This upright vessel holds the reverse osmosis element of a benchtop purifier.

Datum: the vessel's axis, with z up from the face of its lower ports.

- The element is 46 mm across and 298 mm long and loads from above. Its lower 17 mm stem carries two 2 mm O-rings in grooves 1.5 mm deep. Its brine seal, 52.5 mm free, sits 225 mm above the stem's end and wants a 51.5 mm bore.
- Elbows have G1/4 threads 9 mm long: permeate on the axis and concentrate at x -28, both facing down; feed at x 41, z 258, facing +x.
- The cap has a 68 mm female thread of 3 mm pitch and a 63.6 mm seal bore for a 59 x 2.5 mm O-ring.
- Two clips, 20 mm wide with 62.8 mm bores, sit at z 60 and 180.
- Screw bosses end at x -40, y ±37, z 256.
- Rated pressure is 8 bar, with three times that to survive. The cap takes 3 N m.
- 3,000 a year.

Eight bar and a long, slender bore call for a stiff plastic, so this is glass-filled polypropylene, injection moulded over one long core. The thinnest outer wall, the 3.0 mm land behind the cap's O-ring, sees 0.8 x 28.4 / 3.0 = 7.6 MPa, or 23 MPa at triple pressure.

The bore is about 56 mm wide down to z 249 and then narrows by a cone, so the brine seal drags only over the last few millimetres to its seat at z 238. The stem's socket is 17.1 mm at its floor and widens upward by 0.5° of draft a side. Its O-rings sit 6 and 13 mm above the stem's end, where the gaps of 1.60 and 1.66 mm squeeze them by 20% and 17%.

Beads fill the clips, and two collars hold the vessel up and down on the lower one. Clips alone would let it turn, so a channel bracket reaches the two screw bosses: 3,000 / 74 = 41 N on each.

Ports are drilled in a jig after moulding. The concentrate hole runs 22 mm deep and breaks into the bore's side.

CAD program (CadQuery, mm):

```python
"""Membrane housing."""

from math import radians, tan
import cadquery as cq

DRAFT = 0.5
SLOPE = tan(radians(DRAFT))
BOSS_X = 12
EAR_T = 3
VESSEL_WALL = 4.5
NECK_WALL = 5.6
FLANGE_T = 2.5
NOSE = 4
SEAL_STEP = 2.2
GLAND_H = 2
BOWL_D, HOUSING_D, HATCH_D = 91, 68, 112
NECKS = {BOWL_D: (9, 15), HOUSING_D: (4, 12), HATCH_D: (4, 12)}  # length of the plain land and of the thread
HOUSING_X = 52
HOUSING_L = 292
HOUSING_FLOOR = 13
BRINE_PORT = 28
FEED_PORT = 41
FEED_PORT_Z = 258
CLIP_ZS = (60, 180)
CLIP_R = 31.5
CLIP_W = 20
BRACKET_Z = 256
BRACKET_EAR = 37
BRACKET_H = 20
STEM_D = 17
BRINE_SEAL_Z = 225
BRINE_BORE = 51.5
G14 = 13.16
PORT_BOSS = 10


def rise(run, angle):
    return run * tan(radians(angle))


def outline(*points):
    """A polygon; a third number rounds that corner."""
    sketch = cq.Sketch().polygon([p[:2] for p in (*points, points[0])])
    for u, v, radius in (p for p in points if len(p) == 3 and p[2] > 0):
        sketch = sketch.reset().vertices(cq.NearestToPointSelector((u, v, 0))).fillet(radius)
    return sketch.reset()


def turned(*points):
    """A solid about Z from (radius, z) corners."""
    return cq.Workplane("XZ").placeSketch(outline(*points)).revolve(360, (0, 0, 0), (0, 1, 0))


def neck_length(d):
    return NOSE + sum(NECKS[d])


def neck(d, rim):
    """Corners of a neck: bore, beaded nose for the O-ring, plain land, thread, flange."""
    r, seal, start, flange = d / 2, d / 2 - SEAL_STEP, rim - NOSE - NECKS[d][0], rim - neck_length(d)
    nose = seal - GLAND_H
    return [(r - NECK_WALL, rim), (nose, rim), (nose + 0.2, rim - 0.4), (nose, rim - 1), (nose, rim - NOSE + 0.5), (nose + 0.3, rim - NOSE),
            (seal - 0.4, rim - NOSE), (seal - 0.3, start), (r, start), (r, flange), (r + VESSEL_WALL, flange),
            (r + VESSEL_WALL - 0.1, flange - FLANGE_T)]


def barrel(d, depth):
    """The outer radius of a vessel so far below its rim."""
    return d / 2 - NECK_WALL + VESSEL_WALL - depth * SLOPE


def gate_bridge(pitch, depth, width):
    """A rib between two port bosses. It takes the sprue, clear of their sealing faces."""
    return (
        cq.Workplane("XY", origin=(pitch / 2, 0, 0))
        .rect(abs(pitch) - 2 * PORT_BOSS + 2, width)
        .extrude(depth, taper=-DRAFT)
    )


HOUSING_PORTS = [
    cq.Location((0, 0, 0), (1, 0, 0), 180),
    cq.Location((-BRINE_PORT, 0, 0), (1, 0, 0), 180),
    cq.Location((FEED_PORT, 0, FEED_PORT_Z), (0, 1, 0), 90),
]  # permeate, concentrate, feed
PORT_DEPTH, PORT_DRILL, BRINE_DEPTH = 16, 11.8, 22


def housing_bore(out=0):
    """Corners of the bore, downward. It is wide past the feed port, and narrows by a cone to the brine seal's seat."""
    seat, cone = HOUSING_FLOOR + BRINE_SEAL_Z, FEED_PORT_Z - 9
    seal = lambda z: (BRINE_BORE / 2 + (z - seat) * SLOPE + out, z)
    return [(barrel(HOUSING_D, HOUSING_L - cone) - VESSEL_WALL + out, cone), seal(cone - 6), (*seal(HOUSING_FLOOR - out), 6 + out)]


def housing_moulding():
    collars, socket = (CLIP_ZS[0] + CLIP_W / 2 + 1.5, CLIP_ZS[0] - CLIP_W / 2 - 1.9), STEM_D / 2 + 0.05
    shoulder, gain = neck_length(HOUSING_D) + FLANGE_T + 0.3, BRACKET_EAR * SLOPE
    housing = turned((0, HOUSING_L), *neck(HOUSING_D, HOUSING_L), (barrel(HOUSING_D, shoulder), HOUSING_L - shoulder),
                     *housing_bore(VESSEL_WALL), (0, HOUSING_FLOOR - VESSEL_WALL))

    # Two beads lie in each clip, and two collars hold the housing up and down on the lower one
    for r, z in [(CLIP_R, z + shift) for z in CLIP_ZS for shift in (-4, 4)] + [(CLIP_R + 3, z) for z in collars]:
        housing = housing.union(turned((CLIP_R - 4, z - 1.55), (r, z - 1.4), (r, z + 1.2), (CLIP_R - 4, z + 1.5)))

    # A channel bracket, screwed to the two bosses, takes the cap's torque
    length, width, wall = BRACKET_EAR + 6, BRACKET_H - 2, EAR_T + 2 * gain
    back, height, spread = BOSS_X - HOUSING_X - gain, BRACKET_H - 2 * wall, 2 * length * SLOPE
    bracket = (
        cq.Workplane("XZ", origin=(back + width / 2, 0, BRACKET_Z))
        .rect(width, BRACKET_H)
        .extrude(length, taper=DRAFT)
    )
    channel = (
        cq.Workplane("XZ", origin=(back + wall + width / 2, 0, BRACKET_Z))
        .rect(width, height)
        .workplane(offset=length)
        .rect(width + spread, height + spread)
        .loft(ruled=True)
    )
    housing = housing.union(bracket.cut(channel).mirror("XZ", union=True))

    boss = turned((0, 0), (PORT_BOSS, 0), (PORT_BOSS + 0.5, -BRINE_DEPTH - 6, 8), (0, -BRINE_DEPTH - 6)).val()
    for port in HOUSING_PORTS:
        housing = housing.union(cq.Workplane(obj=boss.moved(port)))
    housing = housing.union(gate_bridge(-BRINE_PORT, HOUSING_FLOOR, 3.2))

    return housing.cut(
        turned((0, HOUSING_L), (HOUSING_D / 2 - NECK_WALL, HOUSING_L), *housing_bore(), (socket + 3, HOUSING_FLOOR, 1),
               (socket + 2.5, HOUSING_FLOOR + 20), (socket + 0.8, HOUSING_FLOOR + 20), (socket + 18 * SLOPE, HOUSING_FLOOR + 18),
               (socket, HOUSING_FLOOR), (0, HOUSING_FLOOR))
    )


housing = housing_moulding()
for port in HOUSING_PORTS:  # G1/4
    housing = housing.cut(cq.Workplane(cq.Plane(port)).circle(G14 / 2).extrude(-PORT_DEPTH))
r = PORT_DRILL / 2
drill = turned((0, 0), (r, 0), (r, -BRINE_DEPTH), (0, -BRINE_DEPTH - rise(r, 31))).val()
housing = housing.cut(cq.Workplane(obj=drill.moved(HOUSING_PORTS[1])))
housing = housing.cut(
    cq.Workplane("YZ", origin=(BOSS_X - HOUSING_X, 0, BRACKET_Z))
    .pushPoints([(-BRACKET_EAR, 0), (BRACKET_EAR, 0)])
    .circle(2)
    .extrude(2 * EAR_T, both=True)
)

result = housing
```
